Inside a small DC motor, two ferrite arcs of 120 degrees, 64 mm long, lie glued above and below in a steel shell of 102 mm bore, and something in each of the two side gaps must press them against the shell for good. The armature, 72.5 mm across, turns between them at about 3,000 rpm, and a 5 mm tie rod runs lengthwise through the middle of each gap, 47.5 mm from the motor's axis. Beside the lower magnet a 3 mm pin stands in each gap, 30 mm from the middle of the magnet's length toward the brushes; it reaches from the shell to 47 mm from the axis. Workshop air is drawn through the warm motor, it vibrates, and no loose piece may reach the armature; 4,000 pieces a year, two in each motor.

One hairpin of 2 mm spring wire in each gap pushes on both magnets at once. Its legs lie in the corners between shell and magnet edges, 48.6 mm apart between centres when fitted. They are bent wider than they end up, to keep pressing, and the program draws the spring as bent. Bent to 48.6 mm, each leg would give way by only 0.2 mm and press with some 0.2 N, while a magnet weighs 0.4 kg, or 4 N. Each bend is therefore left open by 6.75 degrees, so that the free tips stand 60 mm apart between centres. Each leg then gives way by 5.7 mm at 0.76 mm per newton, which makes 7.5 N and presses a magnet outward with well over twice its weight. The wire is bent to 7.5 x 56 / 0.785 = 535 N/mm², which spring wire bears easily.

- An arc of 120 degrees is pushed at both edges, and the two forces add up outward: 2 x cos 30° = 1.7 times the force on one edge. The magnet is thus pressed onto the shell and not just sideways.
- The hairpin lies flat, 43.7 mm from the axis. Its cross bar passes 0.3 mm inside the tie rod as drawn and stays over 6 mm from the armature. Magnet edges that stray by 0.5 mm in firing can use up the 0.3 mm; the bar then rests on the rod, which stands still.
- It is 57 mm long overall, so it ends within the magnets' 64 mm, and its round bend clears the pin beside the lower magnet by 1 mm.

Wire bending makes it in one piece without tools of its own shape. It is blackened against rust.

CAD program (FreeCAD, mm):

```python
"""Magnet spring. A hairpin of spring wire; its legs spread against the edges of both magnets and keep them on the shell.

Drawn as bent, with its tips 60 apart. The magnets squeeze them to HAIRPIN_W, which counts the legs 0.2 into the magnets' edges.
Once fitted, the origin lies 43.7 from the motor's axis,
at the middle of the magnets' length; x runs along the motor toward the brushes, z away from its axis.
"""

from math import asin, cos, degrees, radians, sin
import FreeCAD as App
import Part
from FreeCAD import Vector

SHELL_BORE = 102
MAGNET_ARC = 120
HAIRPIN_WIRE, HAIRPIN_L, HAIRPIN_R, HAIRPIN_BITE = 2, 56, 8, 0.2  # springs between the magnets
HAIRPIN_SEAT = (SHELL_BORE - HAIRPIN_WIRE) / 2
HAIRPIN_ANGLE = 90 - MAGNET_ARC / 2 - degrees(asin((HAIRPIN_WIRE / 2 - HAIRPIN_BITE) / HAIRPIN_SEAT))
HAIRPIN_W = 2 * HAIRPIN_SEAT * sin(radians(HAIRPIN_ANGLE))
HAIRPIN_OPEN = 6.75  # degrees that each bend is left open; sets the free tips 60 apart between centres

x, y = HAIRPIN_L / 2, HAIRPIN_W / 2
cx, cy = x - HAIRPIN_R, y - HAIRPIN_R  # centre of the upper bend
d = HAIRPIN_R * cos(radians(45))
opening = radians(HAIRPIN_OPEN)
leg = x + cx + HAIRPIN_R * opening  # the wire that the open bend saves goes into the leg
bx, by = cx + HAIRPIN_R * sin(opening), cy + HAIRPIN_R * cos(opening)  # where the upper leg leaves its bend
tx, ty = bx - leg * cos(opening), by + leg * sin(opening)  # its free tip

wire = Part.Wire([
    Part.LineSegment(Vector(tx, -ty, 0), Vector(bx, -by, 0)).toShape(),
    Part.Arc(Vector(bx, -by, 0), Vector(cx + d, -cy - d, 0), Vector(x, -cy, 0)).toShape(),
    Part.LineSegment(Vector(x, -cy, 0), Vector(x, cy, 0)).toShape(),
    Part.Arc(Vector(x, cy, 0), Vector(cx + d, cy + d, 0), Vector(bx, by, 0)).toShape(),
    Part.LineSegment(Vector(bx, by, 0), Vector(tx, ty, 0)).toShape(),
])
profile = Part.Wire([Part.makeCircle(HAIRPIN_WIRE / 2, Vector(tx, -ty, 0), Vector(cos(opening), sin(opening), 0))])
spring = wire.makePipeShell([profile], True, False)

result = spring
Part.show(result)
```
